Design the door that shuts four AA cells into a toy robot's back; it must open only with a screwdriver and keep its screw. Take the centre of the recess floor as datum. The recess is 63.4 mm wide, 64.4 mm high and 1.8 mm deep, with a round ear of 5.2 mm radius centred 37.5 mm up, where a pocket of 4.8 mm radius goes 2 mm deeper. In the pocket's floor a round recess, 6.2 mm wide and 0.6 mm deep, takes the screw's washer, and under it sits an M3 insert 4 mm long. Along the lower edge, windows 8.6 mm wide at 16 mm each side of centre run 2.6 mm under a lip, whose underside is 0.1 mm above the floor, with 2 mm free below the floor there. The M3 x 6 screw has a 5.6 mm head, 2.4 mm high, and a waist 2.4 mm long that carries a 0.6 mm retaining washer below the door. The cells, 92 g, lie 0.55 mm under the floor, and the edges of their contacts 0.4 mm. 40,000 are needed yearly.

One screw is enough if the far edge hooks in. Two tabs, 8 mm wide and 1.5 mm thick, reach 1.8 mm under the lip, so the door tilts in and swings shut. They lie wholly below the plate, so the mould parts at the inner face and needs no slide.

The plate is ABS, 1.8 mm thick to sit flush, with 0.2 mm of gap all round. At the ear a 9 mm post goes down 2 mm into the pocket. That gives depth for a 2.3 mm counterbore, which leaves the screw head almost flush, over a 1.5 mm floor. Floor and washer together are 2.1 mm, less than the 2.4 mm waist, so the screw turns freely and still can't fall out. The inner face stays flat over the cells. Outside there is a hexagon with six keys round it, raised 0.7 mm.

CAD program (FreeCAD, mm):

```python
"""Battery door. z = 0 is the inner face and +z points out of the robot's back; the brief's datum lies at (0, 170, 0)."""

from math import cos, radians, sin, tan

import FreeCAD as App
import Part
from FreeCAD import Vector


def both(*half):
    """An outline that is symmetric about x = 0, from its right half, listed upward."""
    return (*half, *((-x, y, blend) for x, y, blend in half[::-1] if x))


DOOR_W, DOOR_H, DOOR_T, BAY_Y = 63, 64, 1.8, 170
EAR_Y, EAR_R, EAR_T, EAR_WELL = 207.5, 5, 3.8, 2.3
DOOR_TABS = (-16, 16)


def outline(corners, z=0.0, inset=0.0):
    """A closed wire through corners (x, y, blend), counter-clockwise, with an arc in each blended corner."""
    points, ends = [Vector(x, y, z) for x, y, _ in corners], []
    for i, p in enumerate(points):
        come, go = p - points[i - 1], points[(i + 1) % len(points)] - p
        blend = min(corners[i][2], 0.49 * come.Length, 0.49 * go.Length)
        come.normalize()
        go.normalize()
        slant = come.cross(go).z / (1 + come.dot(go))
        corner = p + Vector(-come.y - go.y, come.x + go.x, 0) * (inset / (1 + come.dot(go)))
        blend = blend and max(blend - inset * slant, 0.1)
        middle = corner + (go - come) * (blend / (2 + (come + go).Length))
        ends.append((corner - come * blend, middle, corner + go * blend, blend))
    edges = []
    for (start, middle, end, blend), following in zip(ends, ends[1:] + ends[:1]):
        if blend:
            edges.append(Part.Arc(start, middle, end).toShape())
        edges.append(Part.LineSegment(end, following[0]).toShape())
    return Part.Wire(edges)


def prism(corners, z0, z1, draft=0.0):
    """An outline at z0, drawn to z1. It narrows on the way by the draft angle, or widens if that is negative."""
    if not draft:
        return Part.Face(outline(corners, z0)).extrude(Vector(0, 0, z1 - z0))
    return Part.makeLoft([outline(corners, z0), outline(corners, z1, abs(z1 - z0) * tan(radians(draft)))], True, True)


def block(x0, x1, y0, y1, z0, z1, blend=0):
    return prism(((x0, y0, blend), (x1, y0, blend), (x1, y1, blend), (x0, y1, blend)), z0, z1)


def polygon(r, count, blend=0.0):
    return tuple((r * cos(radians(360 * k / count)), r * sin(radians(360 * k / count)), blend) for k in range(count))


def door_outline():
    w, low, high, r = DOOR_W / 2, BAY_Y - DOOR_H / 2, BAY_Y + DOOR_H / 2, EAR_R
    return both((w, low, 1), (w, high, 1), (r, high, 2), (r, EAR_Y + r, r))


hexagon_y, low = BAY_Y - 2.5, BAY_Y - DOOR_H / 2
key = ((-8.2, 17.2, 0.6), (8.2, 17.2, 0.6), (12.6, 25.4, 0.6), (-12.6, 25.4, 0.6))

part = prism(door_outline(), 0, DOOR_T)
part = part.fuse(Part.makeCylinder(EAR_R - 0.5, 0.5 - (DOOR_T - EAR_T), Vector(0, EAR_Y, DOOR_T - EAR_T)))
part = part.cut(Part.makeCylinder(1.6, EAR_T + DOOR_T, Vector(0, EAR_Y, -EAR_T)))
part = part.cut(Part.makeCylinder(3, EAR_WELL + 1, Vector(0, EAR_Y, DOOR_T - EAR_WELL)))

tabs = [block(x - 4, x + 4, low - 2, low + 2.2, 0, -1.5, blend=0.5) for x in DOOR_TABS]

centre = Vector(0, hexagon_y, 0)
hexagon = prism(polygon(13.2, 6, 0.6), DOOR_T, DOOR_T + 0.7, 55).translated(centre)
raised_key = prism(key, DOOR_T, DOOR_T + 0.7, 55).translated(centre)
keys = [raised_key.rotated(centre, Vector(0, 0, 1), 60 * k) for k in range(6)]

result = part.multiFuse(tabs + [hexagon] + keys).removeSplitter()
Part.show(result)
```
